Two of these beams, at y ±80, hang a drone's fuselage on the tubes that join its wings. In mm, x aft from the nose and z up from the ground:

- Frame faces at x 722 and 1,168, each frame 4 thick, with slots 30.2 high and 6.2 wide centred at z 472.
- Wing tubes cross at right angles: 42 diameter at x 982, z 481.5; 22 diameter at x 1,100, z 480. Both are bonded in.
- A tank guard is bonded under the beam at z 447.
- Skin and hatch limit the top to about z 500 at the ends and 517 over the large tube.
- An aerial lead crosses at x 929, z 482, a loom at x 1,035, z 478.
- Load at 3.8 g: 373 N down at each end of each beam.
- Petrol vapour; 200 beams a year.

The largest moment is at the big tube: 373 N × 0.26 m = 97 N m. The beam is a flat profile with slots to meet, so it is laser-cut from 6 mm birch plywood and varnished against fuel.

Depth goes where the moment is. The top edge rises from z 497 at the front to 516 over the 42 mm tube, leaving 13 mm of wood above and below the hole. That section has 3,660 mm³ left, so it sees 26 MPa with no help counted from the skins. Behind it the edge drops to 507, then back to 497. The face grain must run along the beam: that way plywood this thin is rated at about 29 MPa in compression, a tenth more than the section at the tube sees, but across the grain at only 23 MPa, which is too little.

The tube holes are 0.3 mm over size for epoxy. The 30 mm end tabs pass through the frames' full thickness. Three 26 mm holes lighten the front, where the moment falls away, and two of 14 mm pass the leads.

CAD program (build123d, mm):

```python
"""Wing beam. One of two beams that hang the fuselage's frames on the wing tubes; it is deepest at the larger one.

Drawn flat: x aft from the nose, y up from the ground (the brief's z), half the thickness to each side of z 0."""

from build123d import *

PLY = 4
THICK_PLY = 6
FRAMES = [(182, 385), (432, 420), (720, 466.5), (1170, 446)]
FRAME_EAR_Z = 497
TAB = 30
BEAM_Z = 447
BEAM_TOP = 507
BEAM_TAB_Z = 472
BEAM_HUMP = (930, 998, 516)
WING_X = 829
WING_Z = 466
JOINERS = [(153, 15.5, 40, 34, 42), (271, 14, 20, 17, 22)]  # x, z, outside, bore, sleeve
PLUG_X = 225
PLUG_Z = 16
COAX_X = 100

rise, fall, crest = BEAM_HUMP
start, end = FRAMES[2][0] + PLY / 2 + 0.1, FRAMES[3][0] - PLY / 2 - 0.1
with BuildPart() as beam:
    with BuildSketch():
        Polygon((start, BEAM_Z), (end, BEAM_Z), (end, FRAME_EAR_Z), (1100, BEAM_TOP), (fall + 5, BEAM_TOP), (fall, crest), (rise, crest), (start, FRAME_EAR_Z), align=None)
        with Locations(((start + end) / 2, BEAM_TAB_Z)):
            Rectangle(end - start + 2 * PLY, TAB)
        for x, z, _, _, sleeve in JOINERS:
            with Locations((WING_X + x, WING_Z + z)):
                Circle(sleeve / 2 + 0.15, mode=Mode.SUBTRACT)
        with Locations((770, 474), (822, 476), (875, 479)):
            Circle(13, mode=Mode.SUBTRACT)
        with Locations((WING_X + COAX_X, WING_Z + PLUG_Z), (WING_X + PLUG_X - 19, WING_Z + PLUG_Z - 4)):  # the coaxial lead and the wing's loom
            Circle(7, mode=Mode.SUBTRACT)
    extrude(amount=THICK_PLY / 2, both=True)

result = beam.part
```
